- Job: bottom fitting of a spherical liquid-oxygen tank. It feeds the engine and is also where the tank is filled.
- Datum: the rim of the tank's bottom hole, measured downward along the tank's axis.
- Tank: 6061 shell, 330 mm outside radius, 4.76 mm wall, 64 mm hole. The finished tank is quenched and aged with this fitting in it.
- A flat mounting plate lies from 60 to 70 mm below the datum, with a 152 mm hole on the axis. Both connections must be reached from below that plate.
- Connections: a feed fitting (7/8-14 straight thread with O-ring, 25.4 mm hexagon) at 0°, and a fill coupling with the same thread, 32 mm across, at 240° anticlockwise seen from below. Both point sideways.
- Flow: about 1.1 kg/s at −183 °C.
- Pressure: 24 bar working, 36 bar proof.
- Needed: 1 a year.

The fitting has to become part of a 6061 tank that is heat-treated afterwards, so I turn it from 6061 and weld it in. A 63.4 mm spigot centres it in the hole, and a 75 mm flange, 5 mm thick, gives the weld its edge.

The plate decides the length. With the ports 98 mm down, the 32 mm coupling still clears the plate's underside by 12 mm. The neck is 58 mm round, which passes easily through the 152 mm hole, and ends at 118 mm.

Both ports need a flat face for their O-rings, so three flats are milled 24 mm from the axis, 120° apart. Two carry ports; the third stays plain. A 15 mm bore runs down the middle and stops 8 mm short of the end. At 1.1 kg/s the oxygen moves through it at about 5.5 m/s.

CAD program (FreeCAD, mm):

```python
"""LOX outlet, drawn upside down: z = 0 is the rim of the tank's bottom hole, and z grows downward, away from the tank."""

import math

import FreeCAD as App
import Part
from FreeCAD import Vector


def sin(angle):
    return math.sin(math.radians(angle))


def cos(angle):
    return math.cos(math.radians(angle))


def polar(r, angle, z=0.0):
    return Vector(r * cos(angle), r * sin(angle), z)


SAE_2, SAE_4, SAE_6, SAE_10 = 7.94, 11.11, 14.29, 22.23  # ports of SAE J1926-1: 5/16-24, 7/16-20, 9/16-18 and 7/8-14
CAVITY, CAVITY_EDGE = {SAE_2: (8.9, 1.9), SAE_4: (12.1, 2.4), SAE_6: (15.5, 2.5), SAE_10: (23.5, 2.5)}, 0.2
SURVEY_THREAD = 15.88  # 5/8-11, not used in this part
PITCH = {3: 0.5, 4: 0.7, 5: 0.8, 6: 1, 8: 1.25, 10: 1, 12: 1.75, 20: 1, 30: 1.5, SAE_2: 1.058, SAE_4: 1.27, SAE_6: 1.411, SAE_10: 1.814, SURVEY_THREAD: 2.309}
CORE = {3: 2.5, 4: 3.3, 5: 4.2, 6: 5, 8: 6.8, 10: 9, 12: 10.2, 20: 19, 30: 28.5, SAE_2: 6.9, SAE_4: 9.9, SAE_6: 12.9, SAE_10: 20.5}
PORT = {SAE_2: 8, SAE_4: 12, SAE_6: 13, SAE_10: 16}  # thread depth of its port
POLE_HOLE = 64
BOSS_FLANGE, BOSS_LIP, BOSS_D, BOSS_FLATS = 75, 5, 58, 48
LOX_OUTLET_L = 118
OUTLET_PORT = 20
OUTLET_FLATS_L = 40
OUTLET_BORE = 15
LOX_FILL_ANGLE = 240  # from the feed port: it keeps the oxygen's coupling on the side opposite the one for the rocket's alcohol fuel
LEAD_IN = 0.6


def under(x, y, z):
    """A place that looks along -z, here up toward the tank."""
    return Vector(x, y, z), Vector(0, 0, -1)


def radial(r, angle, z):
    """A place that looks outward."""
    return polar(r, angle, z), polar(1, angle)


def outline(points):
    """A closed face in the XZ plane. A third number chamfers that corner."""
    corners = [Vector(p[0], 0, p[1]) for p in points]
    path = []
    for i, (x, y, *size) in enumerate(points):
        corner = corners[i]
        if size:
            for neighbour in (corners[i - 1], corners[(i + 1) % len(corners)]):
                path.append(corner + (neighbour - corner).normalize() * size[0])
        else:
            path.append(corner)
    return Part.Face(Part.makePolygon(path + path[:1]))


def drilled(shape, places, d, depth):
    for point, direction in places:
        shape = shape.cut(Part.makeCylinder(d / 2, depth, point, direction * -1))
    return shape


def lead_in(shape, places, d, size=LEAD_IN):
    """A chamfer that lets a seal or a tube into a bore."""
    for point, direction in places:
        shape = shape.cut(Part.makeCone(d / 2 + size, d / 2, size, point, direction * -1))
    return shape


def tapped(shape, places, d, depth, core=None):
    """Threaded holes; the core hole goes three pitches deeper, or to the depth given."""
    shape = drilled(shape, places, CORE[d], core or depth + 3 * PITCH[d])
    return drilled(shape, places, d, depth)


def cavities(shape, places, d):
    """The seats of the O-rings in ports of a thread."""
    shape = drilled(shape, places, *CAVITY[d])
    return lead_in(shape, places, CAVITY[d][0], CAVITY_EDGE)


def ported(shape, places, d, core=None):
    shape = tapped(shape, places, d, PORT[d], core)
    return cavities(shape, places, d)


def flats(shape, across, z0, z1, angles):
    """Spanner or port flats on a round piece."""
    box = Part.makeBox(30, 100, z1 - z0, Vector(across / 2, -50, z0))
    for a in angles:
        shape = shape.cut(box.rotated(Vector(0, 0, 0), Vector(0, 0, 1), a))
    return shape


def boss_profile(length):
    """Spigot, weld flange and neck of a pole boss."""
    spigot = POLE_HOLE / 2 - 0.3
    return [(spigot, -BOSS_LIP, 0.5), (spigot, 0), (BOSS_FLANGE / 2, 0), (BOSS_FLANGE / 2, BOSS_LIP, 0.5), (BOSS_D / 2, BOSS_LIP), (BOSS_D / 2, length, 1), (0, length)]


length = LOX_OUTLET_L
sides = (0, 120, 240)
ports = (0, LOX_FILL_ANGLE)

outlet = outline([(0, -BOSS_LIP), *boss_profile(length)]).revolve(Vector(0, 0, 0), Vector(0, 0, 1), 360)
outlet = flats(outlet, BOSS_FLATS, length - OUTLET_FLATS_L, length, sides)
outlet = drilled(outlet, [under(0, 0, -BOSS_LIP)], OUTLET_BORE, BOSS_LIP + length - OUTLET_PORT + 12)
outlet = ported(outlet, [radial(BOSS_FLATS / 2, angle, length - OUTLET_PORT) for angle in ports], SAE_10, BOSS_FLATS / 2 - 2)

result = outlet.removeSplitter()
Part.show(result)
```
